Design the base plate that ties a ball thrower together. Datum: centre x 0, axle y 0, nose −y, z from ground; underside at z 61.

- Floor cover below: M5 at (±120, −250); battery hatch: M5 at (±88, −94/−14)
- M10 foot nuts, 14 mm shank: (±117, −352)
- 12 mm axle at z 97
- Upright frame, 210 wide outside: M5 at y −58/26, z 100
- Housing of a 47 mm pan bearing underneath at (0, −228): 76 mm flange, four M4 on 65 mm; a 26 mm shaft passes
- Pan gearmotor on top, shaft (0, −132) in a 14 mm boss that enters the plate: M4 at x −9/33, y −146/−118
- Sensor: M3 at x −27.7, y −132 ±9.5; 12 mm grommet (−56, −132)
- Two 9.3 mm bosses swing at 66 mm radius, ±20° from straight back; stop them just past ±15°
- Battery 151 x 94 rises at y −54; clamp studs M4 (±89, −54)
- A 120 x 44 mm wheel dips to z 61, 71 mm ahead of the pan axis

Recoil: 510 N rearward at z 199. 6,000 yearly.

Nearly every neighbour needs a hole in one flat plate, and two need upright faces. One laser-cut S355 blank with both sides bent up gives all of that without welding.

Recoil sets the thickness. 510 N x 199 mm, taken over the 352 mm from feet to axle, puts 288 N on the axle. At the ends of the curved slot, 175 mm from the axle, 50 N m meets about 109 mm of plate, since the tongue inside the curve carries none of it. At 4 mm thick that is roughly 170 MPa, about half of S355's yield.

The slot is 11 mm wide and its ends stop the swinging bosses 1 to 2° past the working range, so no separate stops are needed. The window for the wheel is 114 mm wide, but a land of 38.5 mm radius stays round the bearing to back its flange. The 42 mm hole there is smaller than the bearing, so the plate holds it down.

The upturned sides take axle and frame. Sensor holes are tapped M3; other threads come from clinched nuts and studs. Powder coat finishes it.

CAD program (CadQuery, mm):

```python
"""Chassis."""

import math
import cadquery as cq

WALL = 3
TRAY_Z = 58
WHEEL_R = 97
AXLE_D = 12
FOOT_X, FOOT_Y = 117, -352
PLATE = 4
PLATE_BEND = 6
CHASSIS_Z = TRAY_Z + WALL
CHASSIS_TOP = CHASSIS_Z + PLATE
FRAME_X = 105
WHEEL_WINDOW, PAN_LAND = (114, 27, 115), 38.5  # width, and near and far edge from the pan axis; radius of the land that stays round the bearing
TRAY_SCREWS, HATCH_SCREWS = [(s * 120, -250) for s in (-1, 1)], [(s * 88, y) for y in (-94, -14) for s in (-1, 1)]
CLINCH = {3: (4.2, 6.3, 1.5), 4: (5.4, 7.9, 2), 5: (6.4, 8.7, 2), 6: (8.7, 11, 4)}  # self-clinching nuts: hole, body, height
FRAME_SCREWS = ((-58, 100), (26, 100))
PAN_Y = -228
PAN_RANGE = 15
OVERRUN = 1
MODULE = 1.5
PINION_TEETH = 18
SECTOR_TEETH = 110
GEAR_CENTRES = MODULE * (PINION_TEETH + SECTOR_TEETH) / 2
SECTOR_SCREW_R = 66
SECTOR_SCREW_ANGLE = 20
BEARING = (20, 47, 20.6)
HOUSING_PCD = 65
GEARMOTOR_HOLES, FORK_HOLES = [(x, y) for x in (-9, 33) for y in (-14, 14)], [(-27.7, y) for y in (-9.5, 9.5)]
BATTERY = (151, 94, 65)
BATTERY_Y = -54
CLAMP_STUD_X = 89
FORK_WAY = (-56, PAN_Y + GEAR_CENTRES)
GROMMET_D = 12


def polar(r, degrees):
    return r * math.cos(math.radians(degrees)), r * math.sin(math.radians(degrees))


def bolt_circle(d):
    return [polar(d / 2, 45 + 90 * k) for k in range(4)]


def mirrored(corners):
    """Corners of the +u half, and those of the other half."""
    return [*corners, *((-u, v) for u, v in corners[::-1])]


def sheet(x=0, y=0):
    """A workplane on the underside of the plate."""
    return cq.Workplane("XY", origin=(x, y, CHASSIS_Z))


edge, root, rear, front = FRAME_X - PLATE_BEND, CHASSIS_TOP + PLATE_BEND, 40, -150

plate = (
    sheet()
    .polyline(mirrored([(edge, rear), (edge, -190), (134, -225), (134, -360), (112, -376)]))
    .close()
    .extrude(PLATE)
)
plate = plate.edges("|Z").filter(lambda e: e.Center().y < -300).fillet(12)
plate = plate.edges("|Z").filter(lambda e: -300 < e.Center().y < 0).fillet(10)

# the lower wheel dips in here, and clears the edge by over 5 at the stops
width, near, far = WHEEL_WINDOW
wheel_window = (
    sheet(0, PAN_Y - (near + far) / 2)
    .box(width, far - near, PLATE, centered=(True, True, False))
    .edges("|Z")
    .fillet(20)
    .cut(sheet(0, PAN_Y).circle(PAN_LAND).extrude(PLATE))
)

# the battery comes up through here
battery_window = (
    sheet(0, BATTERY_Y)
    .box(BATTERY[0] + 1, BATTERY[1] + 1, PLATE, centered=(True, True, False))
    .edges("|Z")
    .fillet(4)
)

# the ends of this slot are the pan axis's hard stops
reach = SECTOR_SCREW_ANGLE + PAN_RANGE + OVERRUN
slot_r = 11 / 2
inner, outer = SECTOR_SCREW_R - slot_r, SECTOR_SCREW_R + slot_r
start, end = 90 - reach, 90 + reach
(start_x, start_y), (end_x, end_y) = polar(SECTOR_SCREW_R, start), polar(SECTOR_SCREW_R, end)
start_dx, start_dy = polar(slot_r, start - 90)
end_dx, end_dy = polar(slot_r, end + 90)
stop_slot = (
    sheet(0, PAN_Y)
    .moveTo(*polar(outer, start))
    .threePointArc(polar(outer, 90), polar(outer, end))
    .threePointArc((end_x + end_dx, end_y + end_dy), polar(inner, end))
    .threePointArc(polar(inner, 90), polar(inner, start))
    .threePointArc((start_x + start_dx, start_y + start_dy), polar(outer, start))
    .close()
    .extrude(PLATE)
)

plate = plate.cut(wheel_window).cut(battery_window).cut(stop_slot)

flange = (
    cq.Workplane("YZ", origin=(FRAME_X, 0, 0))
    .polyline([(front, root), (rear, root), (rear, 116), (-76, 116), (front, 92)])
    .close()
    .extrude(PLATE)
)
flange = flange.edges("|X").filter(lambda e: -100 < e.Center().y < 0).fillet(20)
flange = flange.edges("|X and (<Y or >Y)").filter(lambda e: e.Center().z > root + 1).fillet(8)

bend_outer = PLATE_BEND + PLATE
bend = (
    cq.Workplane("XZ", origin=(edge, rear, root))
    .moveTo(0, -bend_outer)
    .threePointArc(polar(bend_outer, -45), (bend_outer, 0))
    .lineTo(PLATE_BEND, 0)
    .threePointArc(polar(PLATE_BEND, -45), (0, -PLATE_BEND))
    .close()
    .extrude(rear - front)
)

side = flange.union(bend)
chassis = plate.union(side).union(side.mirror("YZ"))

drive_y = PAN_Y + GEAR_CENTRES
flat = [
    ([(0, PAN_Y)], BEARING[1] - 5),
    ([(x, PAN_Y + y) for x, y in bolt_circle(HOUSING_PCD)], 4.3),
    ([(FOOT_X, FOOT_Y), (-FOOT_X, FOOT_Y)], 14),
    ([FORK_WAY], GROMMET_D),
    ([(x, drive_y - y) for x, y in GEARMOTOR_HOLES], 4.5),
    ([(0, drive_y)], 14.2),
    ([(x, drive_y - y) for x, y in FORK_HOLES], 3),
    (TRAY_SCREWS + HATCH_SCREWS, CLINCH[5][0]),
    ([(s * CLAMP_STUD_X, BATTERY_Y) for s in (-1, 1)], 4),
]
for points, d in flat:
    chassis = chassis.cut(sheet().pushPoints(points).circle(d / 2).extrude(PLATE))

upright = [([(0, WHEEL_R)], AXLE_D + 0.3), (FRAME_SCREWS, 5.5)]
for points, d in upright:
    chassis = chassis.cut(
        cq.Workplane("YZ").pushPoints(points).circle(d / 2).extrude(FRAME_X + PLATE + 1, both=True)
    )

result = chassis
```
